Four steel oil tubes cross the top of a lifter's carriage and need support at two places. Design the support; separate caps close over the tubes from behind.

The datum is the top edge of the carriage plate's rear face.
- The plate has M6 tapped holes 14 and 37 mm below the edge.
- All tubes are 6.35 mm in diameter and run across the machine.
- Two lie 19.05 mm behind the face, 38 and 58 mm above the edge.
- Two lie 45.85 mm behind it, 4 and 24 mm above.
- Each cap covers one pair and is drawn down by an M6 × 25 screw midway between its tubes. Cap and washer take 11 mm of the screw.
- The tubes pulse and must not chafe. Expect oil mist.
- 240 a year, with no money for a mould.

Acetal is softer than the steel tubes and stands up to oil, so it can hold them directly without rubber inserts. With no mould, the outline is cut by waterjet from 19.05 mm plate, and the screw holes are drilled from the edge. A laser would melt and taper acetal this thick, could set it alight, and would give off formaldehyde.

The side view does nearly all the work. A 19.05 mm deep upright lies against the carriage plate and puts the upper pair on its rear edge. A step reaches 45.85 mm back for the lower pair. Half-round seats in both edges take half of each tube; the caps take the rest. Each seat has 6.5 mm of land beyond its tube's centre.

Two 6.6 mm holes in the foot match the plate's threads. One M6 hole goes through the upright for the upper cap. The step has M6 thread 17 mm deep, which takes the 14 mm of screw left below the cap.

The part in CadQuery (millimetres):

```python
"""Tube post. x rearward from the carriage plate's rear face, y up from the upper cap's screw, which is 48 above the plate's top edge.
The upper tubes (MOTOR_LINE) lie in its head, and the lower ones (FEED_LINE) in its step."""

import cadquery as cq

HALF = 12.7
THREE_4 = 19.05
CLEAR = {4: 4.5, 5: 5.5, 6: 6.6, 8: 9, 10: 11, 12: 13.5, 16: 17.5}  # clearance holes
TAP_DRILL = {6: 5, 12: 10.2}
PLATE_X = -82.55
PLATE_BACK = PLATE_X + HALF
OIL_D = 6.35
MOTOR_LINE_ZS = (320, 340)
FEED_LINE_X = -24
FEED_LINE_ZS = (286, 306)
CLIP_LOW = 235
CLIP_SCREWS = (245, 268)
CLIP_LAND = 6.5
CLIP_TAP = 17
CLIP_MIDDLE, FEED_MIDDLE, CLIP_PITCH = sum(MOTOR_LINE_ZS) / 2, sum(FEED_LINE_ZS) / 2, MOTOR_LINE_ZS[1] - MOTOR_LINE_ZS[0]
CLIP_STEP = FEED_LINE_X - PLATE_BACK

step = FEED_MIDDLE - CLIP_MIDDLE
tubes = (
    cq.Workplane("XY")
    .pushPoints([(THREE_4, z - CLIP_MIDDLE) for z in MOTOR_LINE_ZS] + [(CLIP_STEP, z - CLIP_MIDDLE) for z in FEED_LINE_ZS])
    .circle(OIL_D / 2)
    .extrude(THREE_4, both=True)
)
post = (
    cq.Workplane("XY")
    .moveTo(0, CLIP_LOW - CLIP_MIDDLE)
    .rect(THREE_4, MOTOR_LINE_ZS[1] + CLIP_LAND - CLIP_LOW, centered=False)
    .extrude(THREE_4 / 2, both=True)
    .moveTo(CLIP_STEP / 2, step)
    .rect(CLIP_STEP, CLIP_PITCH + 2 * CLIP_LAND)
    .extrude(THREE_4 / 2, both=True)
    .cut(tubes)
)
post = (
    post.copyWorkplane(cq.Workplane("YZ", origin=(THREE_4, 0, 0)))
    .pushPoints([(z - CLIP_MIDDLE, 0) for z in CLIP_SCREWS])
    .hole(CLEAR[6])
    .pushPoints([(0, 0)])
    .hole(6)
)
post = (
    post.copyWorkplane(cq.Workplane("YZ", origin=(CLIP_STEP, 0, 0)))
    .pushPoints([(step, 0)])
    .hole(6, CLIP_TAP)
    .pushPoints([(step, 0)])
    .hole(TAP_DRILL[6], CLIP_TAP + 3)
)

result = post
```
